A drone's hub is two 3 mm plates, 30 mm apart, with electronics between them. This part closes the gap at the nose, between the two front arms.

- Angles are from straight ahead and distances from the hub's centre. The arms lie at 37° to each side.
- Both plates have a round edge of 118 mm radius. At the nose the lower one also has a camera tab, 46 mm wide at that edge, which reaches 131 mm ahead. A lobe along each arm tapers from 32 mm half width at 108 mm to 18.5 mm at 149.8 mm.
- In each lobe stands a block 33 mm wide, which starts at 115 mm. The part must reach past its inner corners without touching it.
- A cable grommet, 18.5 mm across the nose and 12.5 mm deep with round ends, lies on the lower plate, its middle 105.5 mm ahead.
- Another plate lies flat on the upper one, so nothing may stand out there.
- Holes can be added to both plates.
- It keeps out dust and drizzle and bears a hand's touch, but no flight load.
- 100 a year.

The wall has to follow an arc and two tapering lobes, and it carries almost nothing. Printed PA12 gives that outline without a mould or a bending tool.

It is a 2 mm band set 2 mm inside the plates' edge, so the plates shelter it. Each end runs along the lobe to 140 mm, where it still clears the block by 1.2 mm. That leaves a slit 1.2 mm wide and 30 mm high at each end, which would let in dust and drizzle. So once the upper plate is on, each slit is closed from outside with a 3 mm bead of neutral-cure silicone, from the wall's end to the block's side over the full height. The bead has to be cut before the wall can come out again.

Its height is the full 30 mm gap, so the plates hold it and it needs no screws. Four 3.6 mm pegs at each edge locate it. They stand out 2.5 mm and so end 0.5 mm short of the plates' outer faces, which leaves the upper one flat.

Each peg grows from a 7 mm column through the wall's whole height. The middle pair stands 6° to each side of the centreline, where the columns just clear the grommet's round ends.

The part in CadQuery (millimetres):

```python
"""Nose wall. The origin is the hub's centre, on the lower plate's upper face; z points up, and straight ahead is -y, at 270 degrees."""

from math import cos, radians, sin
import cadquery as cq

SIDE_GAP_FRONT = 53  # from each side arm; the nose is kept open for the sensors
ARM_ANGLES = (180 + SIDE_GAP_FRONT, 360 - SIDE_GAP_FRONT)
HUB_R = 118
HUB_GAP = 30
LOBE = ((108, 32), (149.8, 18.5))  # radius and half width at root and tip
WALL_T, WALL_INSET, WALL_END, PEG_D, PEG_R = 2, 2, 140, 3.6, 111.5
WALL_PEGS = (254, 264, 276, 286)


def polar(r, angle):
    return r * cos(radians(angle)), r * sin(radians(angle))


def rotated(point, angle):
    x, y = point
    c, s = polar(1, angle)
    return x * c - y * s, x * s + y * c


def hub_outline(inset=0):
    """The round hub with a lobe for each arm."""
    (root, wide), (tip, narrow) = LOBE
    corners = ((root, inset - wide), (tip, inset - narrow), (tip, narrow - inset), (root, wide - inset))
    hub = cq.Workplane("XY").circle(HUB_R - inset).extrude(HUB_GAP)
    for angle in ARM_ANGLES:
        lobe = cq.Workplane("XY").polyline([rotated(c, angle) for c in corners]).close().extrude(HUB_GAP)
        hub = hub.union(lobe)
    return hub


# The wall from one arm's lobe to the next one, pegged into both plates.
first, last = ARM_ANGLES
pegs = [polar(PEG_R, a) for a in WALL_PEGS]

sector = (
    cq.Workplane("XY")
    .polyline([(0, 0), polar(WALL_END, first), rotated((WALL_END, 40), first),
               rotated((WALL_END, -40), last), polar(WALL_END, last)])
    .close()
    .extrude(HUB_GAP)
)

result = (
    hub_outline(WALL_INSET)
    .cut(hub_outline(WALL_INSET + WALL_T))
    .intersect(sector)
    .union(cq.Workplane("XY").pushPoints(pegs).circle(7 / 2).extrude(HUB_GAP))
    .union(cq.Workplane("XY", origin=(0, 0, -2.5)).pushPoints(pegs).circle(PEG_D / 2).extrude(HUB_GAP + 5))
)  # at each end a 3 mm bead of silicone closes the slit to the block
```
